Two upright side members, 120 a year, join the hitch end of a 1,200 kg implement to its rear wheels, which bear 265 kg each, outdoors; the tractor's three-point hitch also lifts it clear of the ground. From the member's rear top corner, forward and down in mm, a 40 x 60 tube lies on top to 1,110, and a 100 square tube from 1,390 to 1,490; the inner face meets an 8 mm cross wall at 320, a 60 square tube at (358, 225), two 50 high channels at (500, 225) and (880, 225), a 100 square tube at (1,240, 305) and a 12 mm seat from 1,125 to 1,375, 2 down; outside sit a 60 mm leg socket at 1,440, 50 to 250 down, and M8 pan screws at 420, 720 and 1,040, 235 down. A bump lifts each axle with 6.5 kN, and the 400 mm wheel, whose axle rises to 354 down and 54 behind, must come off sideways.

Everything here is fixed to a flat face or a straight edge, so a single plate does the job. I cut it by laser from 10 mm S355, tap the three M8 holes and powder coat it after welding.

The middle is 265 mm deep. Even if I ignore the weight that acts against it, 6.5 kN at 1,184 mm gives 7.7 kN m, and 10 x 265² / 6 = 117,000 mm³ brings that to 66 MPa. When the hitch lifts the machine, the 265 kg that each wheel bore bend the plate the other way, with 2.6 kN x 1,184 mm = 3.1 kN m at most while it hangs still. A bump on the way can multiply that by 2.5, as it does at the axle, which gives 7.7 kN m and 66 MPa again.

At the front the plate drops to 367 mm, so that it reaches 12 mm below the lower square tube and 15 mm past each side of it, and a fillet weld can run all round. At the rear the lower edge rises to 30 mm under the top. That leaves over 100 mm above the tyre in its highest position, and the wheel slides out underneath. The corners between are rounded by up to 30 mm.

CAD program (FreeCAD, mm):

```python
"""Side plate. Its origin is the rear top corner, with y forward and z up; the constants count from 60 mm behind that corner and from the ground."""

import math
import FreeCAD as App
import Part
from FreeCAD import Vector

X = Vector(1, 0, 0)
PLATE_T = 10
PLATE_REAR, PLATE_KNEE_Y, PLATE_LOW, PLATE_KNEE_Z = 60, 350, 395, 520
RAIL_Z = 660
FRONT_Y = 1170  # front end of the 40 x 60 tube on top
PAN_SCREWS = [(y, 425) for y in (480, 780, 1100)]
HEAD_Y = 1500
HEAD_TUBE = 100
HEAD_LOW_Y, HEAD_LOW_Z = 1300, 355  # centre of the lower square tube


def outline(points):
    """A closed outline; a third number rounds that corner."""
    corners = [Vector(0, p[0], p[1]) for p in points]
    edges = []
    starts, ends, arcs = [], [], []
    for i, p in enumerate(points):
        corner = corners[i]
        start, end, arc = corner, corner, None
        if len(p) > 2:
            radius = p[2]
            back = (corners[i - 1] - corner).normalize()
            ahead = (corners[(i + 1) % len(corners)] - corner).normalize()
            half = back.getAngle(ahead) / 2
            start = corner + back * (radius / math.tan(half))
            end = corner + ahead * (radius / math.tan(half))
            middle = corner + (back + ahead).normalize() * (radius / math.sin(half) - radius)
            arc = Part.Arc(start, middle, end).toShape()
        starts.append(start)
        ends.append(end)
        arcs.append(arc)
    for i in range(len(points)):
        edges.append(Part.LineSegment(ends[i - 1], starts[i]).toShape())
        if arcs[i]:
            edges.append(arcs[i])
    return Part.Face(Part.Wire(edges))


nose, low, chin = HEAD_Y + HEAD_TUBE / 2, HEAD_LOW_Z - HEAD_TUBE / 2 - 12, HEAD_TUBE / 2 + 15
shape = [(PLATE_REAR, RAIL_Z), (PLATE_REAR, RAIL_Z - 30, 10), (PLATE_KNEE_Y, PLATE_KNEE_Z, 30), (PLATE_KNEE_Y, PLATE_LOW, 5),
         (FRONT_Y + 20, PLATE_LOW, 20), (HEAD_LOW_Y - chin, low, 20), (HEAD_LOW_Y + chin, low, 20), (nose, PLATE_LOW, 20), (nose, RAIL_Z)]
part = outline([(y - PLATE_REAR, z - RAIL_Z, *r) for y, z, *r in shape]).extrude(X * PLATE_T)
for y, z in PAN_SCREWS:
    part = part.cut(Part.makeCylinder(8 / 2, PLATE_T, Vector(0, y - PLATE_REAR, z - RAIL_Z), X))

result = part
Part.show(result)
```
